Thirty lithium-ion cells form the battery of a buoy that is thrown into water from a height. One of these parts grips the cells at each end, so 2,000 are needed a year.
- Cells: 21.1 mm across, 70.6 long, 69 g, in six rows of five at 22.5 mm pitch. Alternate rows are turned over. The plus pole, 10 mm across, stands 0.6 mm above the flat of its end and is counted in the length; round it an insulating ring, 20.3 x 11 x 0.5 mm, is stuck to the flat.
- Copper plates, 0.46 mm thick, are welded across the cells' ends. They have 15.6 mm holes midway between each four cells.
- Foam pads press on both ends of the pack and shouldn't load the welds.
- The pack stands between ribs and a low wall that leave 137.5 x 115 mm.
- Shock: 150 g in any direction.
- The material must not spread a cell's fire.

Both ends of the pack have the same grid, so one symmetrical moulding serves for both and needs one tool. PC-ABS in a V0 grade is tough and flame retardant.

Each of the thirty sockets is 21.3 mm wide and 8 deep. At 22.5 mm pitch that leaves about 1.2 mm of plastic between cells. The outside follows the cells in round lobes, 137.1 x 114.6 mm over all, so the ribs round the pack can bear on it sideways.

Endways the cells rest on twenty round stops, each midway between four cells. A stop is 15 mm across, fits the plates' holes, and overlaps a cell's end by about 2 mm. A corner cell has only one: 0.069 × 150 × 9.81 = 102 N on about 9 mm² of its flat end, or 11 MPa. At a plus end the stop bears on the insulating ring, which lies 0.6 - 0.5 = 0.1 mm below the pole; the thin copper bends that far before the stop takes the load.

The stops are 1.5 mm high, so they stand 1 mm above the copper and meet the pads first. They are cored from behind, which keeps thick lumps out of the moulding.

The part in FreeCAD (millimetres):

```python
"""Cell holder. Thirty sockets below z = 0; the cells' ends lie at z = 0, against round stops between which the bus plates run."""

import math
import FreeCAD as App
import Part
from FreeCAD import Vector

DRAFT = 1
FINE_DRAFT = 0.6
MOULD_PLAY = 0.2
CELL = 21.1
CELL_PITCH = 22.5
SERIES = 6
PARALLEL = 5
ROWS = [(k - (SERIES - 1) / 2) * CELL_PITCH for k in range(SERIES)]
COLUMNS = [(k - (PARALLEL - 1) / 2) * CELL_PITCH for k in range(PARALLEL)]
HOLDER_RIM, HOLDER_DEPTH, HOLDER_STOP, HOLDER_STOP_HIGH, HOLDER_CORE = 12.3, 8, 15, 1.5, 6.5


def slope(degrees):
    return math.tan(math.radians(degrees))


def between(values):
    return [(a + b) / 2 for a, b in zip(values, values[1:])]


def rim(u, v):
    cone = Part.makeCone(HOLDER_RIM - HOLDER_DEPTH * slope(FINE_DRAFT), HOLDER_RIM, HOLDER_DEPTH)
    # The seam faces the middle of the holder, so that it leaves no edge on the outside
    turn = App.Rotation(Vector(0, 0, 1), math.degrees(math.atan2(-v, -u)))
    cone.Placement = App.Placement(Vector(u, v, -HOLDER_DEPTH), turn)
    return cone


cells, stops = [(u, v) for u in ROWS for v in COLUMNS], [(u, v) for u in between(ROWS) for v in between(COLUMNS)]

holder = Part.makeBox(2 * ROWS[-1], 2 * COLUMNS[-1], HOLDER_DEPTH, Vector(-ROWS[-1], -COLUMNS[-1], -HOLDER_DEPTH))
holder = holder.multiFuse([rim(u, v) for u, v in cells]).removeSplitter()
holder = holder.cut([
    Part.makeCone((CELL + MOULD_PLAY) / 2 + HOLDER_DEPTH * slope(FINE_DRAFT), (CELL + MOULD_PLAY) / 2, HOLDER_DEPTH, Vector(u, v, -HOLDER_DEPTH))
    for u, v in cells
])
holder = holder.multiFuse([Part.makeCylinder(HOLDER_STOP / 2, HOLDER_STOP_HIGH, Vector(u, v, 0)) for u, v in stops])
holder = holder.cut([
    Part.makeCone(HOLDER_CORE / 2 + HOLDER_DEPTH * slope(DRAFT), HOLDER_CORE / 2, HOLDER_DEPTH, Vector(u, v, -HOLDER_DEPTH))
    for u, v in stops
])

result = holder
Part.show(result)
```
